Students reach a robot's computer through an opening in the rear wall of its head, and this flap closes it. From the hinge axis, the opening runs down to 156.5 mm; it is 220 mm wide up to 107 mm below the axis, then narrows at 25 degrees a side to 119 mm at the top. Two friction hinges of 0.3 N m each are centred 40 mm either side of the middle. Their leaves have 3.2 mm holes 10 mm below the axis and 10 mm either side of each hinge's centre. The leaves' riveted faces lie 3 mm behind the axis, toward the head, and the wall's outer face 4.5 mm behind it. Two rubber bumpers, 10 mm across and 3 mm thick, stand 116 mm from the middle and 142.5 mm below the axis. The flap opens by hand to 153 degrees and must stay there. Five a year.

A flat plate is enough: the flap carries nothing but itself, and the frame behind it gives the wall its stiffness. It is laser-cut from 1.5 mm aluminium and left unpainted.

The outline follows the opening and overlaps its sides by about 5 mm. It is 230 mm wide at the bottom and 131 mm at the top, with 2 mm corners. The lower edge covers the sill by only 0.5 mm. The bumpers hold it about 3 mm off the wall, so a fingertip gets under it and no handle is needed. They catch only the outer 4 mm of the plate on each side.

The plate weighs about 0.12 kg, with its centre 86 mm from the axis. Held level, it needs 0.12 x 9.81 x 0.086 = 0.1 N m. The two hinges give 0.6, so it stays where it is left. Four 3.2 mm holes take the rivets.

CAD program (build123d, mm):

```python
"""Rear flap, shut. The hinge axis is x; y points up and z out of the wall."""

from math import radians, tan
from build123d import *

rivet_hole = 3.2
sheet_t = 1.5
head_half = 134
head_h = 213
shoulder = 81
slope = 25
top_half = head_half - (head_h - shoulder) * tan(radians(slope))
eave = 30
hinge_rise = 3
hinge_hole_x = 10
hinge_hole_y = 10
hinge_gap = 0.5
rear_flap_h = 157
rear_flap_inset = 19
rear_hinge_x = 40


def pierce(places, d, reach=6):
    """Holes through the sheets that lie within reach of each place."""
    with Locations(*places):
        Hole(d / 2, reach)


def gable(inset):
    """Corners of the head's section, clockwise from the left foot, drawn in by inset."""
    side, knee, top = head_half - inset, shoulder - inset * tan(radians(slope / 2)), top_half - inset * tan(radians(45 - slope / 2))
    return [(-side, inset), (-side, knee), (-top, head_h - inset), (top, head_h - inset), (side, knee), (side, inset)]


hinge_z = head_h - eave - hinge_gap
leaf_holes = lambda way: [Pos(s * hinge_hole_x, way * hinge_hole_y, sheet_t - hinge_rise) for s in (-1, 1)]

side, knee = gable(rear_flap_inset)[4]
half = side - (hinge_z - knee) * tan(radians(slope))
with BuildPart() as flap:
    with BuildSketch(Plane.XY.offset(-hinge_rise)) as outline:
        Polygon((half, -hinge_gap), (-half, -hinge_gap), (-side, knee - hinge_z), (-side, -rear_flap_h), (side, -rear_flap_h), (side, knee - hinge_z), align=None)
        fillet(outline.vertices(), 2)
    extrude(amount=-sheet_t)
    pierce([Pos(s * rear_hinge_x, 0) * hole for s in (-1, 1) for hole in leaf_holes(-1)], rivet_hole)

result = flap.part
```
